Each low-voltage coil of our dry-type transformer is wound in two packs of copper foil, with an upright air duct between them. We need the spacer that keeps this duct open.

The duct is 10 mm across and 480 high. It runs round an oval: half circles of mean radius 103, their centres 120 apart, joined by straight sides. A sheet of glass prepreg, 0.5 thick, lines each face. Sixteen spacers stand in each coil, 30 to 64 mm apart. The outer pack is wound tight on them, and a short circuit presses it inward.

Air must rise freely. Nothing may cut the sheets. Voltage across the duct is only about 10 V, but the insulation is class F, 155 °C. Three coils a unit and 300 units a year make 14,400 spacers.

The spacer sees steady pressure, heat and hardly any voltage, and its section is the same from end to end. Pultruded glass-fibre profile fits that. At 14,400 a year we use almost 7 km of it, so a special section pays, and the only work left is sawing to 480.

The section is a dogbone, 10 deep to set the duct and 8 wide at its heads. In the middle it narrows to 5, which gives room back to the air. One stick fills 65 mm², so sixteen fill 1040 of the duct's roughly 8900 mm², or 12%.

The heads' corners are cut by 1.5, so that no sharp edge digs into the sheets when the outer foil is drawn tight. That leaves a flat 5 wide on each face. The stick runs the coil's full height and so backs the foil over its whole width. It is bonded in as the prepreg cures.

The model, in build123d:

```python
"""Duct stick."""

from build123d import *

COIL_H = 480
LV_DUCT = 10
STICK_W, STICK_WAIST, STICK_HEAD, STICK_NECK, STICK_EDGE = 8, 5, 2.5, 4, 1.5  # the outer pack is wound tight on the sticks


def stick_section():
    """A dogbone; x lies across the duct."""
    h, w, waist = LV_DUCT / 2, STICK_W / 2, STICK_WAIST / 2
    quarter = [(h, w - STICK_EDGE), (h - STICK_EDGE, w), (h - STICK_HEAD, w), (h - STICK_NECK, waist)]
    half = quarter + [(-x, y) for x, y in quarter[::-1]]
    with BuildSketch() as section:
        Polygon(*half, *[(-x, -y) for x, y in half], align=None)
    return section.sketch


with BuildPart() as part:
    extrude(stick_section(), COIL_H / 2, both=True)

result = part.part
```
